Lower leg of a posable robot figure, between a knee piece and the ankle. Datum: knee axis; x sideways, y back, z up, mm.
- Top: two brass sleeves, 4.7 in diameter, stand on it at x ±5.6, y 3.7, z −20, with M2 screws through them.
- Bottom: a brass post 5 wide turns on an M2 pin along x at z −54.5, from −33° to 13°. Springs on the pin squeeze the joint with 188 N and must reach the post.
- A cylinder's pivot ball stands on a face at y −4.5, z −48.3, on a 2 mm thread-forming screw along y.
- An upright brass sleeve, 16 long, at y 8, from z −44 to −28, on a 2 mm thread-forming screw.
- Two rubber hoses, 1.8 thick, start at x ±5.45, y −3.4, z −27.2 and run down.
- One M2.5 shell spacer on each side, seat at x ±4.2, stud 5 long, between z −30 and −38.
- Load: 5 N sideways at the sole, 44 below the pin.
- 400 a year, for left and right legs.

One shape for both legs halves the number of different pieces, so everything is symmetrical except the shell spacers and the slit at the ankle. Their 5 mm studs would meet inside a width of 8.4 mm, so I set them at different heights, z −32 and −36, and run both pilot holes right through. Either leg can then take its spacers from either side.

The bone is a spine 6.4 mm wide. Toward the top it thins to 4.9 mm, but there the lug above the brass sleeve backs it, so it is weakest at z −28, 5.8 mm deep: 5 N × 70 mm over 5.8 × 6.4² / 6 = 40 mm³ gives 9 MPa, before counting the brass sleeve behind it. PA12 carries that easily.

At the ankle the fork is 0.1 mm wider than the post. A 0.5 mm slit beside one cheek reaches 9 mm from the pin, so the cheek bends in and the springs press on the post instead of on the fork. The hoses push 4 mm deep into sockets 0.2 mm tight, and bow freely past a cross bar lower down. Laser sintering makes fork, slit and sockets in one go.

The model, in CadQuery:

```python
"""Shin."""

import math
import cadquery as cq

CLEAR = 2.3
PILOT = 1.7
NUT_POCKET = 4.1
NUT_SINK = 0.8
MOUNT_PILOT = 2.1
SHORT_SLEEVE = 4
LONG_SLEEVE = 16
HOSE_SOCKET = 1.6
HOSE_GRIP = 4
SLIT = 0.5
PRINT_PLAY = 0.3
SIDE_PLAY = 0.1
EDGE = 0.6  # facet on the nylon pieces
PIVOT_BALL_FOOT = 3
SMALL_CHEEK = 4.6
BRACE_LUG = 4.8
SHIN_TIE = (5.6, 3.7)
SHIN_HEAD_BOTTOM = -16
SHIN_PLATE_T = 3
SHIN_BRACE = (0, 8, -44)
SHIN_ROD_BALL = (0, -7.5, -48.3)
SHIN_HOSE, SHIN_GUIDE = (5.45, -3.4, -27.2), (7.2, 2.6, -45.2)
SHIN_MOUNTS = ((-4.2, 2, -32), (4.2, 2, -36))  # inner and outer
ANKLE = (0, 0, -54.5)
ANKLE_OUT = 4.6
ANKLE_SLIT = 9
POST_W = 5
ANKLE_RANGE = (-33, 13)
SIDES = (1, -1)
FLAT = {"X": "YZ", "Z": "XY"}


def polar(radius, angle, centre=(0, 0)):
    return centre[0] + radius * math.cos(math.radians(angle)), centre[1] + radius * math.sin(math.radians(angle))


def wide(half, centre=0):
    return centre - half, centre + half


def fork_gap(half):
    """Across the slot for a tongue of that half width. The tongue lies against the stiff cheek; the play is at the slit one."""
    return -half - SIDE_PLAY, half


def base(axis, span):
    return cq.Workplane(FLAT[axis]).workplane(offset=min(span))


def prism(axis, span, outline, edge=0):
    """The outline, extruded over span along the axis, with both rims chamfered by edge."""
    solid = outline.extrude(max(span) - min(span))
    return solid.faces("|" + axis).edges().chamfer(edge) if edge else solid


def plate(axis, span, *corners, edge=0):
    return prism(axis, span, base(axis, span).polyline(corners).close(), edge)


def disc(axis, span, centre, radius):
    return prism(axis, span, base(axis, span).pushPoints([centre]).circle(radius))


def bar(axis, span, start, end, radius, edge=0):
    """A link with round ends."""
    dx, dy = end[0] - start[0], end[1] - start[1]
    middle = ((start[0] + end[0]) / 2, (start[1] + end[1]) / 2)
    outline = base(axis, span).pushPoints([middle]).slot2D(
        math.hypot(dx, dy) + 2 * radius, 2 * radius, math.degrees(math.atan2(dy, dx))
    )
    return prism(axis, span, outline, edge)


def hinge_room(axis, span, centre, tongue, first, last, reach, slit, play=PRINT_PLAY):
    """The slot of a fork: all that a tongue of that radius sweeps while it points from first to last. Its two ends are the stops.
    The slit, as far out as given, frees one cheek from the stop wall so that the bolt can draw it in."""
    start, end = polar(tongue, first - 90, centre), polar(tongue, last + 90, centre)
    fan = [polar(reach * 1.1, first + (last - first) * k / 4, centre) for k in range(5)]
    return (
        plate(axis, span, centre, start, polar(reach, first, start), *fan, polar(reach, last, end), end)
        .union(disc(axis, span, centre, tongue + play))
        .union(disc(axis, (span[0], span[0] + SLIT), centre, slit))
    )


SHIN_TOP = SHIN_HEAD_BOTTOM - SHORT_SLEEVE

front = SHIN_ROD_BALL[1] + PIVOT_BALL_FOOT
shin = bar("Z", (SHIN_TOP - SHIN_PLATE_T, SHIN_TOP), (-SHIN_TIE[0], SHIN_TIE[1]), SHIN_TIE, 2.9, 0.4)
shin = shin.union(
    plate("X", wide(3.2), (0.8, -21), (5.4, -21), (5.4, -44), (4.2, -52), (front, -52), (front, -45.4), (-2.4, -42.6), (-0.4, -28), edge=EDGE)
)
for s in SIDES:  # cheeks beside the front cylinder, where the hoses begin
    shin = shin.union(
        plate(
            "X", (s * 3.9, s * 7),
            (1.6, SHIN_TOP - 0.4), (-2.6, SHIN_TOP - 1.4), (-5.4, -23), (-5.4, -26.6), (-2, -27.4),
            (0.8, SHIN_TOP - SHIN_PLATE_T - 1), (1.6, SHIN_TOP - SHIN_PLATE_T + 0.2),
            edge=0.4,
        )
    )
_, y, z = SHIN_BRACE
shin = (
    shin.union(bar("X", wide(ANKLE_OUT), ANKLE[1:], (0, -51), SMALL_CHEEK - 0.1, 0.8))
    .union(plate("X", wide(ANKLE_OUT), (-3.6, -49), (-1.6, -42.4), (4.2, -42.4), (4.2, -49), edge=0.4))  # carries the cheeks up past the slit
    .union(bar("Z", (z + LONG_SLEEVE, -22.4), (0, y), (0, 4), 2.3))
    .union(bar("Z", (z - BRACE_LUG, z), (0, y), (0, 4), 2.5))
    .union(bar("Z", wide(2.2, SHIN_GUIDE[2]), (-SHIN_GUIDE[0], SHIN_GUIDE[1]), SHIN_GUIDE[:2], 2.4, 0.4))  # cross bar; the hoses bow past it
    .union(bar("X", wide(SHIN_MOUNTS[1][0]), *(at[1:] for at in SHIN_MOUNTS), 2.7))
)

shin = (
    shin.cut(hinge_room("X", fork_gap(POST_W / 2), ANKLE[1:], POST_W / 2, 270 + ANKLE_RANGE[0], 270 + ANKLE_RANGE[1], 8, slit=ANKLE_SLIT))
    .cut(disc("X", wide(ANKLE_OUT), ANKLE[1:], CLEAR / 2))
    .cut(cq.Workplane("XZ", origin=(0, front, SHIN_ROD_BALL[2])).circle(PILOT / 2).extrude(-6))
    .cut(cq.Workplane("XY", origin=SHIN_BRACE).circle(CLEAR / 2).extrude(-BRACE_LUG))
    .cut(cq.Workplane("XY", origin=(0, y, z + LONG_SLEEVE)).circle(PILOT / 2).extrude(7))
)
for x, y, z in SHIN_MOUNTS:  # right through, so that one shin serves both legs
    shin = shin.cut(disc("X", wide(x), (y, z), MOUNT_PILOT / 2))
for s in SIDES:
    tie = (s * SHIN_TIE[0], SHIN_TIE[1])
    shin = shin.cut(cq.Workplane("XY", origin=(*tie, SHIN_TOP)).circle(CLEAR / 2).extrude(-SHIN_PLATE_T))
    # Holds an M2 nut, so that a screwdriver alone tightens it.
    shin = shin.cut(
        cq.Workplane("XY", origin=(*tie, SHIN_TOP - SHIN_PLATE_T + NUT_SINK))
        .polygon(6, NUT_POCKET / math.cos(math.pi / 6))
        .extrude(-3)
    )
    # Begins a little outside its mouth, whose face may slant.
    shin = shin.cut(
        cq.Workplane("XY", origin=(s * SHIN_HOSE[0], SHIN_HOSE[1], SHIN_HOSE[2] - 0.6))
        .circle(HOSE_SOCKET / 2)
        .extrude(HOSE_GRIP + 0.6)
    )
    shin = shin.cut(
        cq.Workplane("XZ", origin=(s * SHIN_GUIDE[0], SHIN_GUIDE[1], SHIN_GUIDE[2])).circle(1.8 / 2).extrude(2.4)
    )

result = shin
```
